The main switch of a toy truck sits on a board under the hood, and a child moves it from outside. This part links finger and switch. Datum: top of the switch lever, with z up and y along its travel.

- The lever is 3 mm (x) × 4 mm (y) and stands 4 mm above the switch body. It travels 4 mm, and the switch's own detent holds it.
- Above it, a recess in the hood has its floor between z 0.5 and 2.5. The hood's top is at z 11 along the recess's inner side. From there the hood slopes down across the recess, to about z 9.6 over the lever and z 7 at the outer edge.
- The floor has a slot with round ends, 7.1 mm wide and 11.9 mm long, centred on the travel.
- Under the floor, 9.5 mm across and 28 mm along the travel are free.
- Sand must not drop through the slot in either position.
- The part must not come out, and should not stand above the hood.
- 100,000 a year.

With the lever below and the slotted floor above, the knob can be captive without a fastener. A socket of 3.2 × 4.2 mm slips over the lever, and a flange under the floor stops the knob from lifting out.

The flange also covers the slot. The slot is 11.9 mm long and the knob moves 4 mm, so covering it at both ends takes at least 15.9 mm; the flange is 20 mm long, and with its travel takes 24 of the 28 mm that are free. It is 8.6 mm wide, over a 7.1 mm slot, and 1.2 mm thick.

That stops a straight fall, but not fine sand. The flange's top is at z 0 and the floor's underside at z 0.5, so a bare flange would leave 0.5 mm open, and finer grains could work over its edge and onto the switch. So the flange carries a pad of soft self-adhesive foam, 1 mm thick, cut to its outline with a hole for the post; the floor squeezes it to 0.5 mm and so closes the gap.

The pad also sets the flange's length. At 17 mm it would lap the floor by as little as 0.55 mm at the slot's ends, which a pad stuck on slightly askew could lose; at 20 mm the lap is 2 mm. Along the sides it is 0.75 mm: the knob doesn't travel that way, and the free 9.5 mm allows little more.

The finger meets a round post, 6.5 mm across with a domed end. It stops at z 9, 2 mm below the hood's top. The hood's slope across the recess sets that height: with its top at z 9.5, the dome's outer side would stand about 0.3 mm above the slope. At z 9 the whole dome is under it, by about 0.2 mm. The recess's outer edge is still 2 mm lower than the knob's top, so fingers can grip the post from that side, and it is the flange that keeps the knob in.

ABS suits so small a moulding. The post is cored from below to keep its walls even, and the edge gate sits on the hidden flange.

The model, in FreeCAD:

```python
"""Power knob. The power knob. Its origin is on its axis, under the pocket's floor."""

from math import radians, sqrt, tan

import FreeCAD as App
import Part
from FreeCAD import Vector

LEAST_DRAFT = 0.6
KNOB_D = 6.5
KNOB_TOP = 147  # keeps the dome under the hood's slope
POCKET_FLOOR = 140.5
KNOB_FLANGE, KNOB_Z = (8.6, 20, 1.2), POCKET_FLOOR - 2.5
BOARD_TOP = 126
SWITCH_BODY = (6.9, 12.7, 8)
SWITCH_LEVER = (3, 4, 4)


def post(d, root, tip, taper=LEAST_DRAFT):
    """An upright boss or cored hole, d across at its tip."""
    high = tip - root
    return Part.makeCone(d / 2 + high * tan(radians(taper)), d / 2, high, Vector(0, 0, root))


def drafted_block(x, y, high, root):
    """An upright block, x by y at its root, that narrows upwards."""
    inset = high * tan(radians(LEAST_DRAFT))
    block = Part.makeWedge(
        -x / 2, 0, -y / 2, -y / 2 + inset, -x / 2 + inset,
        x / 2, high, y / 2, y / 2 - inset, x / 2 - inset,
    )
    # a wedge narrows along Y, so stand it up
    block = block.rotated(Vector(0, 0, 0), Vector(1, 0, 0), 90)
    return block.translated(Vector(0, 0, root))


def rectangle(x, y, z):
    """A level, centred rectangular wire."""
    corners = [(-x / 2, -y / 2), (x / 2, -y / 2), (x / 2, y / 2), (-x / 2, y / 2)]
    return Part.makePolygon([Vector(px, py, z) for px, py in corners + corners[:1]])


top, lever_top = KNOB_TOP - KNOB_Z, BOARD_TOP + SWITCH_BODY[2] + SWITCH_LEVER[2] - KNOB_Z
knob = post(KNOB_D, 0, top)
rim = [edge for edge in knob.Edges if edge.BoundBox.ZMin > top - 0.01]
knob = knob.makeFillet(KNOB_D / 2 - 0.1, rim)

# covers the slot, and carries a 1 mm foam pad against sand
flange = drafted_block(*KNOB_FLANGE, -KNOB_FLANGE[2])
# a square block on its corner cuts the 2 mm corner chamfers
across = (KNOB_FLANGE[0] + KNOB_FLANGE[1] - 2 * 2) / sqrt(2)
diamond = drafted_block(across, across, KNOB_FLANGE[2], -KNOB_FLANGE[2])
flange = flange.common(diamond.rotated(Vector(0, 0, 0), Vector(0, 0, 1), 45))

socket_high = -KNOB_FLANGE[2] - (lever_top - 3.4)
draft = 2 * socket_high * tan(radians(LEAST_DRAFT))
socket = Part.makeLoft(
    [
        rectangle(6 - draft, 7 - draft, lever_top - 3.4),
        rectangle(6, 7, -KNOB_FLANGE[2]),
    ],
    True,  # solid
    True,  # ruled
)

slot_x, slot_y = [size + 0.2 for size in SWITCH_LEVER[:2]]
lever_slot = Part.makeBox(slot_x, slot_y, 3.4, Vector(-slot_x / 2, -slot_y / 2, lever_top - 3.4))

result = (
    knob.fuse(flange)
    .fuse(socket)
    .cut(lever_slot)
    .cut(post(2.5, lever_top, top - 2.5))
)
Part.show(result)
```
